- Carries the 51.2 V switchgear in the drive bay of a tracked carrier, on an upright steel bulkhead.
- Datum: the panel's middle, seen from its front; x to the right, y up, mm.
- Bulkhead, 2 thick: M6 x 14 screws from behind at (±88, ±80).
- M6 studs, 12 long, of two standoffs: (-6, 55), (-78, 55).
- M5 screws, reaching 10 to 11 deep. Contactor: (85, -45), (19, -45). Fuse block: (-9, -45), (-75, -45). Main fuse: (20, 2), (20, 82).
- M4 screws, 9 deep. Small fuse: (62, 23), (62, 67). Resistor: (-30, 12), (-70, 12).
- Room: 105 to each side, where the motor controllers begin; 97 above, under the cable grommets; 104 below, to the floor.
- Live terminals up to 125 A; shaking, damp, warmth from the resistor.
- 30 a year.

Live studs and bare bars stand a few centimetres from a steel bulkhead, so the panel should insulate by itself. Phenolic laminate does that, bears the resistor's warmth and is stiff enough to be tapped.

The depth of the threads sets the thickness. The standoffs' studs are 12 mm long, and the bulkhead's screws reach 12 mm in after the 2 mm sheet. A 12 mm panel takes both in full, which is two diameters of M6 and suits a material weaker than metal. Nothing then needs a nut behind, where the bulkhead leaves no room.

The outline is 200 × 185 mm with 6 mm corners, milled from sheet. It passes between the controllers with 5 mm to spare on each side, and keeps about 10 mm of laminate from the edge to the centre of the outermost hole. All sixteen holes are drilled and tapped straight through from one face, so one set-up does the whole panel.

The model, in build123d:

```python
"""Power panel, with its back at z = 0. The units' places below count x to the left, seen from the front; the holes are drawn at -x, which turns them to x to the right."""

from build123d import *

PANEL = (200, 185, 12)
PANEL_HOLES = (176, 160)
CONTACTOR_AT, FUSE_BLOCK_AT = (-52, -45), (42, -45)  # on the panel
SWITCHGEAR_EARS = 66
MAIN_FUSE_AT = (-20, 42)
MAIN_FUSE_SPAN = 80
AUX_FUSE_AT = (-62, 45)
AUX_FUSE_SPAN = 44
RESISTOR_AT = (50, 12)
RESISTOR_SPAN = 40
MINUS_BAR_AT = (42, 55)
MINUS_HOLES = (-36, -18, 0, 18, 36)


def corners(w, h):
    return [(i * w / 2, j * h / 2) for i in (-1, 1) for j in (-1, 1)]


GEAR_SCREWS = [(x + k * SWITCHGEAR_EARS / 2, z) for x, z in (CONTACTOR_AT, FUSE_BLOCK_AT) for k in (-1, 1)]
MAIN_FUSE_SCREWS = [(MAIN_FUSE_AT[0], MAIN_FUSE_AT[1] + k * MAIN_FUSE_SPAN / 2) for k in (-1, 1)]
SMALL_SCREWS = [(AUX_FUSE_AT[0], AUX_FUSE_AT[1] + k * AUX_FUSE_SPAN / 2) for k in (-1, 1)] + [(RESISTOR_AT[0] + k * RESISTOR_SPAN / 2, RESISTOR_AT[1]) for k in (-1, 1)]
INSULATORS = [(MINUS_BAR_AT[0] + x, MINUS_BAR_AT[1]) for x in (MINUS_HOLES[0], MINUS_HOLES[-1])]
PANEL_THREADS = {6: corners(*PANEL_HOLES) + INSULATORS, 5: GEAR_SCREWS + MAIN_FUSE_SCREWS, 4: SMALL_SCREWS}

with BuildPart() as panel:
    with BuildSketch():
        RectangleRounded(*PANEL[:2], 6)
    extrude(amount=PANEL[2])
    for size, holes in PANEL_THREADS.items():
        with Locations(*[(-x, z) for x, z in holes]):
            Hole(size / 2)

result = panel.part
```
